Between two links of a robotic thumb sits a universal joint, and its centre block is wanted. Datum: the point where both axes cross; x to the thumb's tip.
- Rear link: gap 10 mm along z, closed 7.8 behind the datum. It tilts 12 degrees each way about z.
- Front link: gap 15 mm along y. It bends 40 degrees each way about y, in a room of 9.8 radius.
- Each axis has two steel stub pins with 3 mm ends to be pressed in: 2.9 long on z, 3.45 long on y.
- The y pins are hollow. A tendon comes in through each and is knotted at its inner end, which must stay reachable; peak pull 195 N.
- Two 1.8 mm conduits and three leads of up to 0.8 mm pass through the middle and must not chafe when the joint bends.
- A 7 × 5 × 1 mm ring magnet faces the link on +y, another on +z. Each has a flat 3.2 mm from its centre, which must lie toward -x, away from the link's sensors.
- 20 a year.

Everything passes through one point here, so the block is hollow and the pins stop short of the centre. It is 14.8 mm wide and 9.8 high, 0.1 under each gap at either side, and 9.4 long. At 12 degrees of tilt its rear corner reaches 6.0 behind the centre, clear of the wall at 7.8.

A 4 mm way runs along x. The z pins end flush with it, and the y pins end 2 mm outside it, so their knots can be reached from inside. Toward the tip the way opens in a round of 5 mm radius, because the conduits lean on it there when the thumb bends. But that round is only 3.1 mm long and alone would turn 38 degrees by the front face, 2 short of the full bend, so conduits and leads would chafe on a sharp edge there. The mouth's edge is therefore rounded to 0.5 mm, which carries the turn on until it runs out in the face. A chamfer to 5 mm is enough at the rear.

The pins' holes are 2.98 for a press fit. 7075 holds such a fit at this size where a plastic block would creep. Grooves in the +y and +z faces take the magnets and leave a boss round each pin's hole. The block is milled from a bar, face by face.

The model, in FreeCAD:

```python
"""Thumb cross."""

import math
import FreeCAD as App
import Part
from FreeCAD import Vector

PIN_D = 3
PRESS = -0.02
MAGNET_D = 7
MAGNET_FLAT = 3.2
MAGNET_T = 1
MAGNET_BOSS_D = 4.8
BOND = 0.05
MAGNET_SUNK = 0.3
GUIDE_R = 5
CROSS = (9.4, 14.8, 9.8)
CROSS_WAY_D, CROSS_TRUMPET_X, CROSS_MOUTH_D = 4, 1.6, 5
CROSS_RIM_R = 0.5  # the trumpet alone turns 38 degrees by the front face, and the joint bends 40
FAR = 150


def bore(at, way, d, depth):
    return Part.makeCylinder(d / 2, depth, Vector(*at), way)


def chamfered(at, way, d):
    """Opens a hole's mouth to d, at 90 degrees."""
    return Part.makeCone(d / 2, 0, d / 2, Vector(*at), way)


X, Y, Z = Vector(1, 0, 0), Vector(0, 1, 0), Vector(0, 0, 1)


def trumpet(at, d, length):
    """Opens a hole toward +x in a round, over which what runs in it may leave in any direction."""
    at = Vector(*at)
    angle = math.asin(length / GUIDE_R)
    start, middle, end = [
        at + Vector(GUIDE_R * math.sin(a), d / 2 + GUIDE_R * (1 - math.cos(a)), 0)
        for a in (0, angle / 2, angle)
    ]
    foot = at + X * length
    profile = Part.Wire([
        Part.makeLine(at, foot),
        Part.makeLine(foot, end),
        Part.Arc(end, middle, start).toShape(),
        Part.makeLine(start, at),
    ])
    return Part.Face(profile).revolve(at, X, 360)


def magnet_outline(play=0):
    depth = MAGNET_SUNK + MAGNET_T
    disc = Part.makeCylinder((MAGNET_D + play) / 2, depth, Vector(0, 0, -MAGNET_SUNK))
    return disc.common(Part.makeBox(FAR, 2 * FAR, depth, Vector(-MAGNET_FLAT - play / 2, -FAR, -MAGNET_SUNK)))


def magnet_place(at, outward):
    """A ring magnet under a face. In the middle of the joint's range its neutral line lies on the sensors' bearing, and its flat away from them."""
    inward = outward * -1
    return App.Placement(Vector(*at) - outward * MAGNET_SUNK, App.Rotation(X, inward.cross(X), inward, "ZXY"))


def magnet_seat(place, play):
    """A groove with a flat; its boss carries the pin's hole out to the face."""
    groove = magnet_outline(play).cut(magnet_outline(MAGNET_BOSS_D - MAGNET_D))
    return groove.transformed(place.toMatrix())


TILT_MAGNET, BEND_MAGNET = magnet_place((0, 0, CROSS[2] / 2), Z), magnet_place((0, CROSS[1] / 2, 0), Y)


def make_thumb_cross():
    """The universal joint's centre; the tip's two conduits and the leads pass through it"""
    length, width, height = CROSS
    cross = Part.makeBox(length, width, height, Vector(-length / 2, -width / 2, -height / 2))
    cross = cross.makeFillet(0.6, [e for e in cross.Edges if e.BoundBox.ZLength > height - 0.01])
    cross = cross.cut(bore((-length, 0, 0), X, CROSS_WAY_D, 2 * length))
    cross = cross.cut(trumpet((CROSS_TRUMPET_X, 0, 0), CROSS_WAY_D, length / 2 - CROSS_TRUMPET_X)).removeSplitter()
    rim = [e for e in cross.Edges if isinstance(e.Curve, Part.Circle) and e.CenterOfMass.x > length / 2 - 0.01]
    cross = cross.makeFillet(CROSS_RIM_R, rim)
    cross = cross.cut(chamfered((-length / 2, 0, 0), X, CROSS_MOUTH_D))
    cross = cross.cut(bore((0, -width, 0), Y, PIN_D + PRESS, 2 * width))
    cross = cross.cut(bore((0, 0, -height), Z, PIN_D + PRESS, 2 * height))
    cross = cross.cut(magnet_seat(BEND_MAGNET, BOND))
    cross = cross.cut(magnet_seat(TILT_MAGNET, BOND))
    return cross.removeSplitter()


result = make_thumb_cross()
Part.show(result)
```
